A battery cover for a child's gamepad closes a recess 66.9 x 22.8 mm and 1.6 mm deep. At one end the recess has a window 12.6 mm wide: it opens the first 5.6 mm of the floor and leads behind a wall 1.85 mm thick into the hollow gamepad. An M2.5 screw, 62.3 mm from that end of the cover, holds the other; its nut begins 7.1 mm below the outer surface, and a pocket 8.2 mm across and 3.55 mm deep surrounds the screw. The screw is 8 mm long with a 5 mm head, 2 mm high; its first 5 mm are waisted to 1.9 mm. Two AAA cells lie 2.1 mm below the surface. The cover must open only with a tool and keep its screw when open. Each gamepad has one, 50,000 a year.

One screw is quicker than two, so the far end hooks in. A tongue 12 mm wide stands 2.5 mm out from the cover's end and, across the 0.2 mm gap there, reaches 2.3 mm behind the wall, with 0.15 mm of play under it, and the cover swings shut round it.

The plate is ABS, 66.5 x 22.4 mm and 1.6 mm thick: flush outside and 0.5 mm clear of the cells. It is moulded; the mould half that shapes the outside also forms the underside of the tongue, so no slide is needed.

At the screw a boss thickens the plate to 3.55 mm. The head sinks into a 2.1 mm deep counterbore, which leaves 1.45 mm of plastic under it. The hole is 2.1 mm: the 2.5 mm thread is driven through it once and cannot fall back out. To open, the screw rises 3 mm to leave the nut. Its waist allows 5 - 1.45 = 3.55 mm, so the thread is free of the nut before it meets the cover.

The part in build123d (millimetres):

```python
"""Gamepad door."""

import math
from build123d import *

WALL = 1.8
DRAFT = 1  # degrees


def grown(outline, by):
    """A polygon with every side moved outward."""
    points = [Vector(p) for p in outline]
    sides = list(zip(points, points[1:] + points[:1]))
    turn = math.copysign(1, sum(a.cross(b).Z for a, b in sides))
    normals = [(b - a).normalized().cross(Vector(0, 0, turn)) for a, b in sides]
    return [p + (a + b) * (by / (1 + a.dot(b))) for p, a, b in zip(points, normals[-1:] + normals, normals)]


def prism(outline, plane, depth, draft=0.0):
    """A polygon drawn out from a plane (backward if depth is negative); it shrinks by its draft."""
    near = grown(outline, 0)
    far = [p + Vector(0, 0, depth) for p in grown(outline, -abs(depth) * math.tan(math.radians(draft)))]
    sides = [[a, b, d, c] for a, b, c, d in zip(near, near[1:] + near[:1], far, far[1:] + far[:1])]
    return Solid(Shell([Face(Wire.make_polygon([plane.from_local_coords(p) for p in loop])) for loop in (near, far, *sides)])).fix()


def slab(u0, u1, v0, v1, plane, depth, draft=0.0):
    """A rectangle drawn out from a plane."""
    return prism([(u0, v0), (u1, v0), (u1, v1), (u0, v1)], plane, depth, draft)


def block(x0, x1, y0, y1, z0, z1):
    return Solid.make_box(abs(x1 - x0), abs(y1 - y0), abs(z1 - z0), Plane((min(x0, x1), min(y0, y1), min(z0, z1))))


def turned(profile, plane=Plane.XY, at=(0, 0)):
    """A profile of (radius, height) revolved about the plane's normal through at."""
    frame = Plane(plane.from_local_coords(at), plane.x_dir, plane.z_dir)
    face = Face(Wire.make_polygon([frame.from_local_coords((r, 0, h)) for r, h in profile]))
    return Solid.revolve(face, 360, Axis(frame.origin, frame.z_dir))


def post(d, start, end, plane=Plane.XY, at=(0, 0), draft=0.0):
    """A round post or hole, d across at start; toward end it narrows by its draft."""
    return turned([(0, start), (d / 2, start), (d / 2 - abs(end - start) * math.tan(math.radians(draft)), end), (0, end)], plane, at)


DOOR_SCREW = (2.5, 1.9, 5, 8)
DOOR = (66.5, 29.6)
DOOR_T, DOOR_LEDGE, DOOR_BOSS, DOOR_SEAT = 1.6, WALL + 0.2, 3.55, 2.1  # from a door's outside: its inner face, its tongue, the top of its boss, the seat of its screw
DOOR_SCREW_X = DOOR[0] - 4.2
PAD_DOOR_W, PAD_TONGUE = 22.4, 12
width = PAD_DOOR_W
tongue = PAD_TONGUE
ribs = 0

screw = (DOOR_SCREW_X, 0)
with BuildPart() as door:
    add(block(0, DOOR[0], -width / 2, width / 2, 0, DOOR_T))
    fillet(door.edges().filter_by(Axis.Z), 1)
    add(prism([(-2.5, DOOR_LEDGE), (0, DOOR_LEDGE), (0, DOOR_T), (2.7, DOOR_T), (0.6, DOOR_LEDGE + DOOR_T), (-2.5, DOOR_LEDGE + DOOR_T)], Plane.XZ.offset(-tongue / 2), tongue))
    if ribs:
        add([slab(4, DOOR[0] - 13, *sorted(way * (width / 2 - y) for y in (0.4, 1.7)), Plane.XY.offset(DOOR_T), ribs - DOOR_T, DRAFT) for way in (1, -1)])
    add(post(7.6, 1, DOOR_BOSS, at=screw, draft=DRAFT))
    add([post(2 * DOOR_SCREW[0] + 0.4, 0, DOOR_SEAT, at=screw, draft=DRAFT), post(DOOR_SCREW[1] + 0.2, 0, 4, at=screw)], mode=Mode.SUBTRACT)  # the thread is driven through once

result = door.part
```
